- Where a robot's cross beam meets its end plate, this piece fills and stiffens the joint on each side of the beam.
- Datum: the end plate's inner face and the beam's mid-height; distances run along the beam, away from the plate.
- Beam: side wall 40 mm high, 40 mm from the centreline.
- Angle bracket: its flange, 38 mm high and 70 mm long, stands 46 mm from the centreline.
- Three M6 screws cross the joint: at 20 mm on mid-height, and at 58 mm, 8 mm above and below it.
- A rotating brush of radius 66 mm, with its axis 93 mm below the datum, begins 52 mm from the plate.
- Load: 200 N lifted 125 mm beyond the plate, 25 N m shared by two pieces.
- Outdoors, in sand and rain. 1,200 a year.

The gap between beam and bracket is 6 mm, so this is a flat 6 mm plate. Laser-cut 5052-H32 resists weather uncoated and gives any outline for the same effort; tumbling takes off the burrs.

Half the lift, 100 N, acts 183 mm from the pair of screws, and the single one stands 38 mm from them: it takes 100 x 183 / 38 = 480 N, or 13 MPa in bearing on 6 x 6 mm. Strength leaves the outline free.

The plate is 78 mm long, which puts 20 mm of metal beyond the last screws. Beside the end plate it reaches down to 61 mm below mid-height, so its edge stands against the plate over about 78 mm, where the beam alone offers 40. This depth helps while the robot stands on its wheels, 77 mm inboard of the plate: they press the plate's lower part against it. It does not help in lifting, which draws the lower part away; the bracket and screws carry that load. That deep part is confined to the first 28 mm, well before the brush begins at 52 mm. Further out the lower edge rises to 26 mm below mid-height and passes over the bristles. The holes are 6.6 mm, for clearance.

The part in CadQuery (millimetres):

```python
"""Beam cheek. The end plate's inner face is at X = 0, and distances from it run toward -X; Y is up from the beam's mid-height."""

import cadquery as cq

CHEEK_T, CHEEK_L = 6, 78
CHEEK = [(0, 19), (-CHEEK_L, 19), (-CHEEK_L, -26), (-28, -32), (-22, -46), (0, -62)]
SIDE_SCREWS = [(20, 0), (58, -8), (58, 8)]  # from the plate and from the beam's middle, through angle, cheek and beam wall
CLEAR = {3: 3.4, 4: 4.5, 5: 5.5, 6: 6.6}


cheek = cq.Workplane("XY").polyline(CHEEK).close().extrude(CHEEK_T)
for (x, y), r in zip(CHEEK, [1, 3, 3, 6, 10, 1]):
    corner = cq.selectors.NearestToPointSelector((x, y, CHEEK_T / 2))
    cheek = cheek.edges("|Z").edges(corner).fillet(r)

cheek = (
    cheek.faces(">Z")
    .workplane(origin=(0, 0, 0))
    .pushPoints([(-d, y) for d, y in SIDE_SCREWS])
    .hole(CLEAR[6])
)

result = cheek
```
